A 3.9 kg oil skimmer is carried from tank to tank in one hand, often an oily one. This part is its grip.

- It stands on the housing's flat top, a steel sheet 1.2 mm thick and 150 mm long.
- The sheet has two 4.5 mm holes, 102 mm apart along its length and 24 mm from each end. They can be reached from inside before the housing is closed.
- Nothing may stand more than 60 mm above the sheet.
- Room for four fingers underneath.
- It bears an upward jerk of 100 N at its middle.
- Coolant and oil drip on it; it must wipe clean.
- 1,500 a year.

A plain bow of 8 mm 304 rod does the whole job: it is bent, tapped at both ends and polished, with no seam to hold oil.

Even with the span taken as simply supported, the jerk gives 100 × 102 / 4 = 2,550 N mm. Over the section modulus of 50 mm³ that is 51 MPa, far below yield.

The bow is 34 mm high, which leaves 26 mm under the rod and 94 mm between the legs for the fingers. The bends have a radius of 12 mm on the rod's middle line.

Each leg has an M4 thread, 10 mm deep, for a screw from inside, so nothing shows on top. The drilled hole ends 12 mm up, and the bend starts at 18 mm. The thread therefore stays in straight, full material.

CAD program (CadQuery, mm):

```python
"""Handle."""

import cadquery as cq

HANDLE_D = 8
HANDLE_SPAN = 102
HANDLE_H = 34
HANDLE_R = 12
HANDLE_THREAD, HANDLE_RUNOUT = 10, 3  # M4

half, top = HANDLE_SPAN / 2, HANDLE_H - HANDLE_D / 2
path = (
    cq.Workplane("YZ")
    .moveTo(-half, 0)
    .lineTo(-half, top - HANDLE_R)
    .tangentArcPoint((-half + HANDLE_R, top), relative=False)
    .lineTo(half - HANDLE_R, top)
    .tangentArcPoint((half, top - HANDLE_R), relative=False)
    .lineTo(half, 0)
)
handle = cq.Workplane("XY").moveTo(0, -half).circle(HANDLE_D / 2).sweep(path)

ends = cq.Workplane("XY").pushPoints([(0, -half), (0, half)])
handle = handle.cut(ends.circle(2).extrude(HANDLE_THREAD))  # M4
handle = handle.cut(ends.circle(1.65).extrude(HANDLE_THREAD + HANDLE_RUNOUT - 1))

result = handle
```
